A battery case in a pool robot needs a lid that stays tight at 2.5 m of depth. The case's opening is 56 × 80 mm with 11 mm corners. Round it, from 0.95 to 5.25 mm outside the opening, runs a groove with a soft gasket that stands 0.7 mm proud and has to be pressed flush. Seven cells end 4 mm under the rim. Only round a point 16 mm left of the middle, seen facing forward, and 28 mm towards the front is there depth for more. The lid carries an M12 power socket, which hangs 9 mm down, and an M12 relief valve, which hangs 3 mm down. Both have flanges 18 mm across and a flat on the thread, 0.75 mm deep. The valve opens at 0.3 bar. The cells can burn. Yearly need: 20,000.

A fault in the cells calls for a flame-retardant plastic, and the gasket for a flat, stiff plate. I mould the cover in PC-ABS V0, 3.5 mm thick. At 0.3 bar from inside, the plate bends with about 4 MPa away from its holes.

What matters more is that it doesn't bow between screws and let the gasket relax. So there are ten screw holes, all outside the gasket and at most 31 mm apart; four of them sit on ears at the sides and two on ears at the ends. The valve's pressure over some 5,300 mm² makes 160 N, or 16 N a screw.

A shallow rim underneath drops into the opening with 0.3 mm of play and centres the cover. The socket's hole lies over the free place among the cells, and the valve's in the opposite corner, where 1 mm remains under its flange. Both holes have a flat, so neither part turns when its nut is tightened.

The part in build123d (millimetres):

```python
"""Battery cover.

The origin is the middle of the case's opening, level with its rim; x runs to the robot's left, y to the rear and z up.
The wheel rim that the program also builds is no part of the cover.
"""

import math
from build123d import *

CUT = Mode.SUBTRACT
BOTH = (1, -1)
MODULE = 1.5
RING_TEETH = 96
BACKLASH = 0.25
WALL = 2.8
PILOT_R = 1.35
SMALL_BOSS_R, SMALL_PILOT_R, SMALL_CLEAR_R = 3.1, 1.1, 1.7  # for 2.9 mm thread-forming screws
COVE = WALL / 2


def rise(height, degrees):
    return abs(height) * math.tan(math.radians(degrees))


def pairs(*points):
    """Places on the left, with their mirror images."""
    return [(s * x, y) for x, y in points for s in BOTH]


def around(r, count, start=0):
    return [(r * math.cos(a), r * math.sin(a)) for a in (math.radians(start + 360 * k / count) for k in range(count))]


def span(plane, points):
    return [plane.from_local_coords(p) for p in points]


def turned(*points, mode=Mode.ADD):
    """Revolves an outline (r, z) about Z; a third number rounds that corner."""
    with BuildSketch(Plane.XZ) as outline:
        Polygon(*(p[:2] for p in points), align=None)
        for r, z, radius in (p for p in points if len(p) > 2):
            fillet(outline.vertices().sort_by_distance((r, z, 0))[0], radius)
    revolve(outline.sketch, Axis.Z, mode=mode)


def cone(r, z0, z1, draft=0.0, at=(0, 0), plane=Plane.XY):
    """Radius r at z0; it narrows toward z1 by the draft, or widens if that is negative."""
    start = Plane(plane.from_local_coords((*at, z0)), x_dir=plane.x_dir, z_dir=plane.z_dir * math.copysign(1, z1 - z0))
    return Solid.make_cone(r, r - rise(z1 - z0, draft), abs(z1 - z0), start) if draft else Solid.make_cylinder(r, abs(z1 - z0), start)


def posts(places, r, z0, z1, draft=-1.0, mode=Mode.ADD, plane=Plane.XY):
    """Bosses, with radius r at their tip z0."""
    add([cone(r, z0, z1, draft, at, plane) for at in places], mode=mode)


def holes(places, r, z0, z1, draft=0.0, plane=Plane.XY):
    """Holes, with radius r at their mouth z0."""
    posts(places, r, z0, z1, draft, CUT, plane)


def bores(places, *profile, plane=Plane.XY):
    """Stepped holes, by the (r, z) along their wall."""
    wall = [(0, profile[0][1]), *profile, (0, profile[-1][1])]
    tool = Solid.revolve(Face(Wire.make_polygon(span(Plane.XZ, wall))), 360, Axis.Z)
    add([plane * Pos(*at) * tool for at in places], mode=CUT)


def pilots(places, z0, z1, r=PILOT_R, plane=Plane.XY):
    """Pilot holes for thread-forming screws, with a lead-in at z0."""
    bores(places, (r + 0.5, z0), (r + 0.03, z0 + math.copysign(0.5, z1 - z0)), (r + 0.03 - rise(z1 - z0, 0.55), z1), plane=plane)


def tapered(w, d, r, z0, z1, draft=0.0, at=(0, 0)):
    """A rounded block, w by d at z0, that narrows toward z1 by the draft."""
    def rim(z, inset):
        sharp = Wire.make_rect(w - 2 * inset, d - 2 * inset)
        return sharp.fillet_2d(max(r - inset, 0.2), sharp.vertices()).translate((*at, z))
    return Solid.make_loft([rim(z0, 0), rim(z1, rise(z1 - z0, draft))], ruled=True)


def block(x0, x1, y0, y1, z0, z1):
    return Solid.make_box(abs(x1 - x0), abs(y1 - y0), abs(z1 - z0), Plane((min(x0, x1), min(y0, y1), min(z0, z1))))


RIM_R, RIM_Z = (77.5, 77), (153, 190.5)  # radius and place of its two ends
TYRE_KEYS = 6
TEETH_Z, WEB_Z = (161, 169), 173
PLATE_R = 74
WHEEL_BEARING, HUB_BEARING, WHEEL_BEARING_Z = (20, 23.8, 32, 7), (17, 21.2, 30, 7), (164, 179)  # 6804 and 6903: bore, inner ring, outside, width
VENT_CIRCLE_R = 65.5
VENT_R = 4
STUB_END = WHEEL_BEARING_Z[1] + HUB_BEARING[3]
DISC_SCREWS, DISC_SEAT_Z = around(31, 3, -14), 186  # the wheel rim's screws, and the height of their seats
RIM_GATE = around(25, 1, 46)[0]  # a stub beside the hub that the sprue is cut from, clear of tyre and disc
PRESS = 0.045  # a bearing seat is this much tight a side; the rings lie between shoulders, so a slack moulding does no harm
SEAT_LEAD = 0.4
SEAT_SHOULDER = 0.7


def gear_outline(teeth, addendum, dedendum, thicker):
    """Involute teeth at 20 degrees, one of them on +X."""
    pitch = MODULE * teeth / 2
    base, tip, root = pitch * math.cos(math.radians(20)), pitch + addendum * MODULE, pitch - dedendum * MODULE
    involute = lambda r: math.tan(a := math.acos(min(base / r, 1))) - a
    half = lambda r: (math.pi * MODULE / 2 + thicker) / (2 * pitch) + involute(pitch) - involute(r)
    spot = lambda r, a: Vector(r * math.cos(a), r * math.sin(a))
    edges = []
    for k in range(teeth):
        a, b = 2 * math.pi * k / teeth, 2 * math.pi * (k + 1) / teeth
        start = max(base, root)
        up, down = ([spot(r, a + s * half(r)) for r in (start, (start + tip) / 2, tip)] for s in (-1, 1))
        line = [down[0], spot(root, a + half(root)), spot(root, b - half(root)), spot(start, b - half(start))]
        edges += [Edge.make_three_point_arc(*up), Edge.make_line(up[2], down[2]), Edge.make_three_point_arc(*down[::-1])]
        edges += [Edge.make_line(p, q) for p, q in zip(line, line[1:]) if (p - q).length > 1e-6]
    return Face(Wire(edges))


def keys(r, z0, z1, size):
    """The half-round keys between rim and tyre, broader at z1."""
    return [cone(size, z1, z0, 0.6, at) for at in around(r, TYRE_KEYS, 30)]


def make_wheel_rim():
    (r0, r1), (z0, z1), seat, small = RIM_R, RIM_Z, WHEEL_BEARING[2] / 2 - PRESS, HUB_BEARING[2] / 2 - PRESS
    inner, outer = WHEEL_BEARING_Z[0] + WHEEL_BEARING[3], WHEEL_BEARING_Z[1]
    with BuildPart() as rim:
        turned((r0, z0), (r1, z1), (r1 - 2.4, z1), (r1 - 2.8, TEETH_Z[1] + 3, COVE), (68, TEETH_Z[1] + 3, COVE), (65, WEB_Z + 3, 3 * COVE), (small + 2.8, WEB_Z + 3, COVE), (small + 2.6, STUB_END),
               (small + SEAT_LEAD, STUB_END), (small, STUB_END - SEAT_LEAD), (small, outer), (small - SEAT_SHOULDER, outer), (small - SEAT_SHOULDER + 0.1, WEB_Z),
               (seat - SEAT_SHOULDER, inner), (seat, inner), (seat, WHEEL_BEARING_Z[0] + SEAT_LEAD),
               (seat + SEAT_LEAD, WHEEL_BEARING_Z[0]), (seat + 2.4, WHEEL_BEARING_Z[0]), (seat + 2.6, WEB_Z, COVE), (63.5, WEB_Z, COVE), (66.5, TEETH_Z[1], 3 * COVE), (70, TEETH_Z[1]), (70, TEETH_Z[0]),
               (PLATE_R + 0.6, TEETH_Z[0], 0.6), (PLATE_R + 0.7, z0))
        with BuildSketch(Plane.XY.offset(TEETH_Z[0])) as gaps:
            add(gear_outline(RING_TEETH, 1.25, 0.9, BACKLASH / 2))
            Circle(60, mode=CUT)
        extrude(gaps.sketch, TEETH_Z[1] - TEETH_Z[0], dir=(0, 0, 1), mode=CUT)
        for k in range(6):  # ribs from the hub out
            with Locations(Rot(0, 0, 16 + 60 * k)):
                add(tapered(59, 1.8, 0.5, WEB_Z + 10, WEB_Z - 1.5, -1, (46, 0)) - cone(65, TEETH_Z[1], WEB_Z + 1))
        posts(DISC_SCREWS, SMALL_BOSS_R, DISC_SEAT_Z, WEB_Z + 2)
        pilots(DISC_SCREWS, DISC_SEAT_Z, WEB_Z + 2.5, SMALL_PILOT_R)
        posts([RIM_GATE], 1.9, z1, WEB_Z + 2)
        holes(around(VENT_CIRCLE_R, 6, 46), VENT_R, TEETH_Z[1] - 1, WEB_Z + 4)  # vents and drains
        add(keys(r1 + 1.2, z1 - 17, z1 + 1, 2.2), mode=CUT)
    return rim.part


BOX_ROOM = (56, 80)
BOX_CORNER = 11
BOX_RIM = 6
SIDE_EARS, END_EARS, EAR_END, COVER_T = pairs((36, 14), (36, -14)), [(0, 48), (0, -48)], 3.6, 3.5
COVER_SCREWS = pairs((30.2, 42.2), (30.2, -42.2)) + SIDE_EARS + END_EARS  # 30 apart, so that the cover can't bow off its gasket
PACK_SOCKET, RELIEF_VALVE = (12, (16.5, -28.5)), (12, (-15, 27))  # the socket hangs into the eighth cell's place, 2 clear of the others
SOCKET_FLAT = 0.75


def box_ring(grow, z0, z1, draft=0.0):
    return tapered(BOX_ROOM[0] + 2 * grow, BOX_ROOM[1] + 2 * grow, BOX_CORNER + grow, z0, z1, draft)


def box_plate(z0, z1):
    inset = 6 - EAR_END
    ears = [tapered(12, 8, 2, z0, z1, 1, (x - math.copysign(inset, x), y)) for x, y in SIDE_EARS] + [tapered(8, 12, 2, z0, z1, 1, (x, y - math.copysign(inset, y))) for x, y in END_EARS]
    return tapered(BOX_ROOM[0] + 2 * BOX_RIM, BOX_ROOM[1] + 2 * BOX_RIM, 3.6, z0, z1, 1) + ears


def flatted(d, z0, z1, play=0.0, at=(0, 0)):
    """A socket's thread with the flat that keeps it from turning, or the hole for it."""
    return cone(d / 2 + play, z0, z1, -6 * play, at) - block(at[0] + d / 2 - SOCKET_FLAT + play, at[0] + d, at[1] - d, at[1] + d, z0, z1)


def box_cover(sockets):
    add(box_plate(0, COVER_T))
    add(box_ring(-0.3, 1, -2.5, 2) - tapered(BOX_ROOM[0] - 3.8, BOX_ROOM[1] - 3.8, BOX_CORNER - 1.9, -2.5, 1, 2))
    add([flatted(d, 0, COVER_T, 0.1, at) for d, at in sockets], mode=CUT)
    holes(COVER_SCREWS, SMALL_CLEAR_R, 0, COVER_T, -1)


rim = make_wheel_rim()

with BuildPart() as cover:
    box_cover([PACK_SOCKET, RELIEF_VALVE])

result = cover.part
```
